Please design the holder for a small gear motor at the front right of a landing tray. The motor's screw draws a sliding shoe toward it, and the holder is also the shoe's end stop.

Datum: deck surface, middle of the tray, stop face at x 0; x forward, away from the shoe.

- Motor: 10 wide, 12 high, 32 long, with a Tr5 screw on its axis, 370.5 right, z 8. The shoe's nut, 8 across, sits on the screw and goes in with it from the front.
- Guide rod, 6 thick, parallel to it: 386 right, z 8. Its end must be held.
- Deck and frame below are 7.5 thick together and may be drilled under the holder.
- The motor's lead comes up through a hole at x 60, 370.5 right.
- A hollow rim covers all this: free from 361 to 394 right, up to z 19.

The screw pulls with up to 50 N. Rain gets under the rim. 60 a year.

When the shoe is drawn in, the screw pulls the motor toward it. So the motor's face bears on a solid wall 6 mm thick, and the glue that holds it only has to resist the return stroke. The same wall is the shoe's stop.

Behind it a pocket 10.3 mm wide takes the motor. It is open at the front end, where the motor slides in and its lead comes out toward the hole in the deck. The screw and its 8 mm nut pass the wall through an 8.6 mm bore.

The rod sits 10 mm deep in a 6.25 mm socket beside the motor. Farther along the same line two thread-forming screws come up from below, at 20 and 40 mm, with 9 mm of material between them and the motor.

At 46 x 30.5 x 16 mm it fits the rim's hollow. Sintered PA12 forms pocket, socket and pilot holes together, doesn't corrode, and takes the screws directly.

CAD program (CadQuery, mm):

```python
"""Right drive block, in the whole product's coordinates: x forward, y left, z up. The brief's datum lies at (641, 0, 351.5), and its right is -y."""

import cadquery as cq

PILOT = {2.2: 1.7, 2.9: 2.3, 3.9: 3.1}  # for thread-forming screws in PA12
PLAY = 0.25  # of the guide rod in its socket
FRAME_Z = 344
FRAME_T = 6
DECK_T = 1.5
DECK_Z = FRAME_Z + FRAME_T + DECK_T
PUSHER_TRAVEL = 351
SHOE_X, SHOE_Y, SCREW_Y, GUIDE_Y, GUIDE_Z, GUIDE_D, SOCKET_L = (256, 290), (364, 393), 370.5, 386, 359.5, 6, 10
DRIVE_X = SHOE_X[1] + PUSHER_TRAVEL
DRIVE_SCREWS = [(DRIVE_X + x, -GUIDE_Y) for x in (20, 40)]
N20 = (32, 10, 12)
N20_NUT = (8, 10)
N20_WALL = 6


def make_right_drive_block():
    face = DRIVE_X + N20_WALL
    holder = cq.Workplane("XY", origin=(DRIVE_X, -SHOE_Y[1], DECK_Z)).box(
        N20_WALL + N20[0] + 8, SHOE_Y[1] - SHOE_Y[0] + 1.5, GUIDE_Z + 8 - DECK_Z, centered=False
    )
    motor = (
        cq.Workplane("YZ", origin=(face, -SCREW_Y, GUIDE_Z + 0.15))
        .rect(N20[1] + 0.3, N20[2] + 0.3)
        .extrude(N20[0] + 10)
    )
    nut = cq.Workplane("YZ", origin=(DRIVE_X, -SCREW_Y, GUIDE_Z)).circle((N20_NUT[0] + 0.6) / 2).extrude(N20_WALL)
    socket = cq.Workplane("YZ", origin=(DRIVE_X, -GUIDE_Y, GUIDE_Z)).circle((GUIDE_D + PLAY) / 2).extrude(SOCKET_L)
    screws = (
        cq.Workplane("XY", origin=(0, 0, DECK_Z))
        .pushPoints(DRIVE_SCREWS)
        .circle(PILOT[2.9] / 2)
        .extrude(12)
    )
    return holder.cut(motor).cut(nut).cut(socket).cut(screws)


result = make_right_drive_block()
```
